The little finger of a small prosthetic hand ends in a printed nylon core. Give it a soft skin for gripping.

Measure from the middle joint's axis along the fingertip. The finished tip is 28 mm long and up to 13.4 mm wide, and nylon and skin must be flush where they meet. The first third stays bare nylon at the back and sides, because it turns between metal ears. A hard nail of nylon must show on the back near the end. The core can be shaped to suit underneath. It has a slanted spring bore, 5.3 mm across, open at the joint end, and its nylon melts at about 178 °C.

The tip picks up small objects and may carry 200 N. Edges must not lift with daily rubbing, in wet or at -25 °C. Sixty a year.

A sleeve pulled on later would creep and let water under it, so the rubber is moulded directly onto the core. It cures at 140 °C, well below the nylon's melting point, and a steel mandrel fills the spring bore so that moulding pressure cannot crush it. Rubber does not hold reliably on this nylon, PA12, by moulding alone. The core is therefore roughened and degreased where the rubber will lie, and coated there with a primer made for this rubber and PA12.

The skin is 1.2 mm thick over the palm face and sides, and nearly 3 mm at the very end: soft enough to settle round an object, thin enough to leave the core its strength. On the palm face it runs down to a rounded point toward the joint.

Feather edges would lift first. Round the nail the rubber therefore ends against a nylon flank that stands square to the surface, and keeps a blunt edge. A groove 0.8 mm across runs past the end of the nail, and at the middle it leaves about 0.8 mm of rubber beside the flank. Only 0.6 mm nearer to the nail, it would leave a lip about 0.2 mm wide, which rubbing can tear.

Three grooves cross the gripping face at 2.4 mm pitch. They are 0.65 mm deep, which leaves about 0.55 mm of rubber under them, and they give edges that hold small things. Each side has a shallow hollow with a raised dot.

The model, in CadQuery:

```python
"""Short tip rubber.

The origin is the finger's knuckle, with x across the finger, y toward its back and z up.
The middle joint's axis runs along x through MIDDLE_AT (y, z). From there u runs along the tip,
which leans TIP_LEAN degrees toward the palm, and v runs square to it toward the back.
TIP_ROWS holds u, the v of the palm face, the v of the back, and the half width of the medium tip.
"""

import math
import cadquery as cq

MIDDLE_AT = (-14.2, 29)
TIP_LEAN = 25
TIP_ROWS = [(-11, -3.9, 11.4, 6.3), (-4, -3.9, 12, 6.7), (2, -3.5, 12.1, 6.7), (7.5, -2, 11.8, 6.3), (12.5, -1.3, 10.9, 6.1), (18.5, -2.8, 9, 6.3), (23.5, -3.9, 6.7, 6.3), (27.2, -3, 4.4, 5.3), (29.3, -1.2, 2.6, 3.3), (30, 0.2, 1.3, 1.1)]
TIP_FULLNESS = (2.2, 2.8)  # of the back and of the palm face
TIPS = {"short": (28, 3), "medium": (30, 4), "long": (34, 5)}  # length, grooves
TIP_SEAM = [(-19.5, 34.5), (-15.2, 36.6), (-12.6, 40), (-13.2, 43.5)]  # where the rubber begins
TIP_TONGUE, TIP_TONGUE_R, TIP_TONGUE_Y = [(-6, 36.5), (0, 31.4), (6, 36.5)], 3, -16  # x, z: on the palm face it runs down to a point
TIP_NAIL = [(18, 5.6), (23.5, 5.3), (27, 5.2)]  # u, v: the seam runs on to the nail's bed
NAIL_RIM = [(27, 0), (26.7, 1.8), (25.8, 3.3), (24.5, 4.4), (22.8, 5.2), (20.8, 5.7), (18.4, 5.9), (15.6, 5.4), (13.4, 3.4), (12.6, 0)]  # u, half width
NAIL_END_V, NAIL_SLOPE = 4.6, 0.09  # the rim lies in one plane, which rises toward the joint
NAIL_ROOT, NAIL_BED = (21.5, -1), (0.5, 1.25)  # u, v of the point to which the bed tapers, and the size of its foot and its top beside the rim's
TIP_RUBBER, TIP_GROOVE_PITCH, TIP_NAIL_GROOVE = 1.2, 2.4, (28, 3.9)  # the last is u, v of the groove past the nail, which leaves 0.8 of rubber beside the nail's bed

size = "short"


def eased(rows, count):
    """Rows at even steps on smooth curves through the given ones, which never overshoot them."""
    steps = [math.dist(a, b) for a, b in zip(rows, rows[1:])]
    rates = [[(v - u) / h for u, v in zip(a, b)] for a, b, h in zip(rows, rows[1:], steps)]
    slopes = [rates[0], *([2 * p * q / (p + q) if p * q > 0 else 0 for p, q in zip(a, b)] for a, b in zip(rates, rates[1:])), rates[-1]]
    out = []
    for i in range(count):
        s, k = i * sum(steps) / (count - 1), 0
        while k < len(steps) - 1 and s > steps[k]:
            s, k = s - steps[k], k + 1
        t, h = s / steps[k], steps[k]
        out.append([(1 + 2 * t) * (1 - t) ** 2 * a + t * (1 - t) ** 2 * h * p + t * t * (3 - 2 * t) * b + t * t * (t - 1) * h * q for a, b, p, q in zip(rows[k], rows[k + 1], slopes[k], slopes[k + 1])])
    return out


def round_square(count, fullness, other):
    """Points round a unit section; fullness 2 is a circle, 4 nearly square, and other holds for the second half."""
    for k in range(count):
        c, s = math.cos(math.tau * k / count), math.sin(math.tau * k / count)
        n = other if s < 0 else fullness
        r = (abs(c) ** n + abs(s) ** n) ** (-1 / n)
        yield r * c, r * s


def loop(points):
    edge = cq.Edge.makeSpline(points, periodic=True, parameters=list(range(len(points) + 1)))
    return cq.Wire.assembleEdges([edge])


def grown(rows, by, columns):
    """The rows with the named columns (index: way) moved outward by a wall's thickness, more where they slope."""
    out = []
    for k, row in enumerate(rows):
        a, b = rows[max(k - 1, 0)], rows[min(k + 1, len(rows) - 1)]
        out.append([v + columns.get(i, 0) * by * min(math.hypot(1, (b[i] - a[i]) / (b[0] - a[0])), 1.6) for i, v in enumerate(row)])
    return out


TIP_PLANE = cq.Plane(
    origin=(0, *MIDDLE_AT),
    xDir=(1, 0, 0),
    normal=(0, -math.sin(math.radians(TIP_LEAN)), math.cos(math.radians(TIP_LEAN))),
)


def along_tip(u):
    """Where a place of the medium tip lies along a longer or shorter one."""
    return u if u < 2 else u + (TIPS[size][0] - TIPS["medium"][0]) * min((u - 2) / 20, 1)


tip_rows = [(along_tip(u), *rest) for u, *rest in TIP_ROWS]


def tip_body(wall=0.0):
    rows = grown(tip_rows[:-2] if wall else tip_rows, -wall, {1: -1, 2: 1, 3: 1})
    sections = []
    for u, v0, v1, half in eased(rows, 22):
        middle, rise = (v0 + v1) / 2, (v1 - v0) / 2
        sections.append(loop([TIP_PLANE.toWorldCoords((half * a, middle + rise * b, u)) for a, b in round_square(20, *TIP_FULLNESS)]))
    return cq.Workplane(obj=cq.Solid.makeLoft(sections))


def side_view(u, v):
    """The y and z of a place u, v."""
    return TIP_PLANE.toWorldCoords((0, v, u)).toTuple()[1:]


def on_tip(u, v):
    """A place along the tip, in the finger's side view."""
    return side_view(along_tip(u), v)


def nail_bed():
    """The nylon under the nail. Its flank stands square to the skin, so that nail and rubber both end in a blunt edge."""
    outline = [(along_tip(u), half) for u, half in NAIL_RIM]
    end = outline[0][0]
    outline += [(u, -half) for u, half in outline[-2:0:-1]]
    rim = [TIP_PLANE.toWorldCoords((x, NAIL_END_V + NAIL_SLOPE * (end - u), u)) for u, x in outline]
    root = TIP_PLANE.toWorldCoords((0, NAIL_ROOT[1], along_tip(NAIL_ROOT[0])))
    sections = [loop([root + (point - root) * share for point in rim]) for share in NAIL_BED]
    return cq.Workplane(obj=cq.Solid.makeLoft(sections, True))


def tip_rubber_room():
    """All that is rubber if it lies within the tip's skin."""
    seam = [*TIP_SEAM, *(on_tip(*p) for p in TIP_NAIL)]
    rest = [on_tip(28, 9), on_tip(36, 9), on_tip(36, -9), on_tip(4, -9)]
    tongue = (
        cq.Workplane("XZ", origin=(0, TIP_TONGUE_Y, 0))
        .polyline(TIP_TONGUE)
        .close()
        .extrude(5)
        .edges("<Z")
        .fillet(TIP_TONGUE_R)
    )
    return (
        cq.Workplane("YZ", origin=(-9, 0, 0))
        .moveTo(*seam[0])
        .spline(seam[1:], includeCurrent=True)
        .polyline(rest, includeCurrent=True)
        .close()
        .extrude(18)
        .union(tongue)
        .cut(tip_body(TIP_RUBBER))
        .cut(nail_bed())
    )


def tip_dents():
    """The grooves across the fingertip, the hollow in each side with its dot, and the groove at the end of the nail."""
    rows = eased([row[:2] for row in tip_rows], 200)
    places = []
    for k in range(TIPS[size][1]):
        u = TIPS[size][0] - 7.5 - k * TIP_GROOVE_PITCH
        face = min(rows, key=lambda row: abs(row[0] - u))[1]
        places.append(side_view(u, face + 0.15))
    grooves = cq.Workplane("YZ", origin=(-6, 0, 0)).pushPoints(places).circle(0.5).extrude(12)

    dot = cq.Workplane("YZ", origin=(-3.9, 0, -1.2)).circle(0.6).extrude(1)
    hollow = (
        cq.Workplane("XZ")
        .moveTo(0, -9.5)
        .threePointArc((3.4, 0), (0, 9.5))
        .close()
        .revolve(360, (0, 0, 0), (0, 1, 0))
        .cut(dot)
    )
    hollows = []
    for way in (-1, 1):
        place = (
            cq.Location(TIP_PLANE)
            * cq.Location(cq.Vector(way * 8.9, 1.7, along_tip(19)))
            * cq.Location(cq.Vector(0, 0, 0), cq.Vector(1, 0, 0), 10)
            * cq.Location(cq.Vector(0, 0, 0), cq.Vector(0, 0, 1), -90 + way * 90)
        )
        hollows.append(cq.Workplane(obj=hollow.val().moved(place)))

    nail_groove = cq.Workplane("YZ", origin=(-6, 0, 0)).center(*on_tip(*TIP_NAIL_GROOVE)).circle(0.4).extrude(12)
    return [grooves, *hollows, nail_groove]


result = tip_body().intersect(tip_rubber_room())
for dent in tip_dents():
    result = result.cut(dent)
```
